The lower edge of a patrol robot's plastic side cover hangs free between the wheels and needs a hold. The cover comes in two halves that meet here, each with a plastic foot glued inside.

- Inboard neighbour: the upright outer face of a welded steel channel, 230 mm from the robot's mid-plane.
- Feet: flat undersides, 107 mm above ground, each with an M4 thread facing down. The threads lie 301 mm from the mid-plane and 24 mm before and behind the seam. Each foot is 28 mm long.
- The cover's inner face is 318 mm from the mid-plane.
- Screws go in from below.
- A person may push or step on the edge with 150 N in any direction.
- Road spray and grit.
- Quantity: 200 a year.

A flat shelf does the whole job: 3 mm S235, laser-cut and welded by one edge to the steel channel. It needs no bend, because both feet sit at one height. After welding it is painted together with the channel, against road spray.

It reaches from 230 to 310 mm, which leaves 9 mm beyond the screws and 8 mm to the cover. Its 76 mm width supports both feet over their full length. The two 4.5 mm holes give the M4 screws some float for the glued feet.

A step of 150 N on the cover's edge acts about 90 mm from the weld: 13.5 N m on 76 × 3 mm, or 118 MPa. A 40 mm hole is cut in the middle. Beside it about 38 mm of width remains, with a lever of about 60 mm, which gives 160 MPa. Both stay under 235 MPa. The outer corners are rounded to 5 mm.

CAD program (FreeCAD, mm):

```python
"""Cover stay. x runs outward from the robot's mid-plane, y lengthwise from the seam; z = 0 is the shelf's top, 107 above ground."""

import FreeCAD as App
import Part
from FreeCAD import Vector

SILL_W = 60
PLATE = 3
CLEAR = {3: 3.4, 4: 4.5, 5: 5.5, 6: 6.6, 8: 9, 10: 10.5}
TRAY_X = 170
SILL_X = TRAY_X + SILL_W
LUG_Y = 24
FOOT_LUG_X = 301
LUG_W = 28
BOTH = (-1, 1)


def holes(shape, places, d, depth):
    return shape.cut([Part.makeCylinder(d / 2, depth, p - Vector(0, 0, depth)) for p in places])


length = FOOT_LUG_X + 9 - SILL_X
width = 2 * LUG_Y + LUG_W
stay = Part.makeBox(length, width, PLATE, Vector(SILL_X, -width / 2, -PLATE))
corners = [
    e for e in stay.Edges
    if abs(e.CenterOfMass.x - (SILL_X + length)) < 0.01 and abs(e.CenterOfMass.z + PLATE / 2) < 0.01
]
stay = stay.makeFillet(5, corners)
stay = holes(stay, [Vector(FOOT_LUG_X, sy * LUG_Y, 0) for sy in BOTH], CLEAR[4], PLATE)
stay = holes(stay, [Vector((SILL_X + FOOT_LUG_X) / 2, 0, 0)], 40, PLATE)

result = stay
Part.show(result)
```
